Each of a prosthetic hand's five lead screws needs a guide bearing where it passes the housing. That makes 5,000 a year.

The screw's journal is 3.0 mm, in stainless steel, and turns at up to 1500 rpm in PTFE grease. In the fingers a collar 4.3 mm across sits above it. The housing is cast aluminium with a ledge 3 mm thick. On the ledge's far side sits a ball thrust bearing, 8 mm across, which takes the grip's force and needs a good land around the hole. On your side is a round recess 7.3 mm across, reached only down a 7.5 mm bore (the thumb's is 8.1 mm and open). The ledge's hole will be reamed to suit you.

When somebody pushes on the back of a closed finger, the collar presses toward the ledge with up to 475 N. The screw is then standing still.

The turning is what rules out bearing straight on the aluminium: at up to 1500 rpm the stainless journal would gall and wear it. The push of 475 N alone would not. Under the 4.3 mm collar there are only 7.3 mm² around the bore, so the pressure is 65 MPa, which is still below the cast alloy's yield. Phosphor bronze stands that at rest with more to spare, and runs well on stainless steel in grease.

A flange 7 mm across and 1 mm thick spreads the force over 22.6 mm² of the ledge, at 21 MPa. It drops freely down the 7.5 mm bore.

The sleeve is 4.52 mm outside, a press fit in a 4.5 mm hole. That leaves the thrust bearing a land 1.75 mm wide. It is 2.8 mm long, so it ends inside the ledge and cannot touch the bearing. The bore is 3.03 mm. Chamfers of 0.2 mm ease pressing. It is a plain turned part from bar.

CAD program (FreeCAD, mm):

```python
"""Screw bush."""

import FreeCAD as App
import Part
from FreeCAD import Vector

BUSH_GRIP = 0.02
SHAFT_D = 3


SCREW_BUSH = SHAFT_D + 0.03, 4.5, 2.8, 7, 1


def make_flanged_bush(bore, seat, length, flange, thickness):
    """z = 0 is the face of the flange that bears on its seat."""
    r = (seat + BUSH_GRIP) / 2
    return turned((bore / 2 + 0.2, -length), (r - 0.2, -length), (r, 0.2 - length), (r, 0), (flange / 2, 0), (flange / 2, thickness), (bore / 2, thickness), (bore / 2, 0.2 - length))


def turned(*profile):
    """A body of revolution about z through (radius, z)."""
    points = [Vector(radius, 0, z) for radius, z in profile]
    face = Part.Face(Part.makePolygon(points + points[:1]))
    return Part.makeSolid(face.revolve(Vector(0, 0, 0), Vector(0, 0, 1), 360))


result = make_flanged_bush(*SCREW_BUSH)
Part.show(result)
```
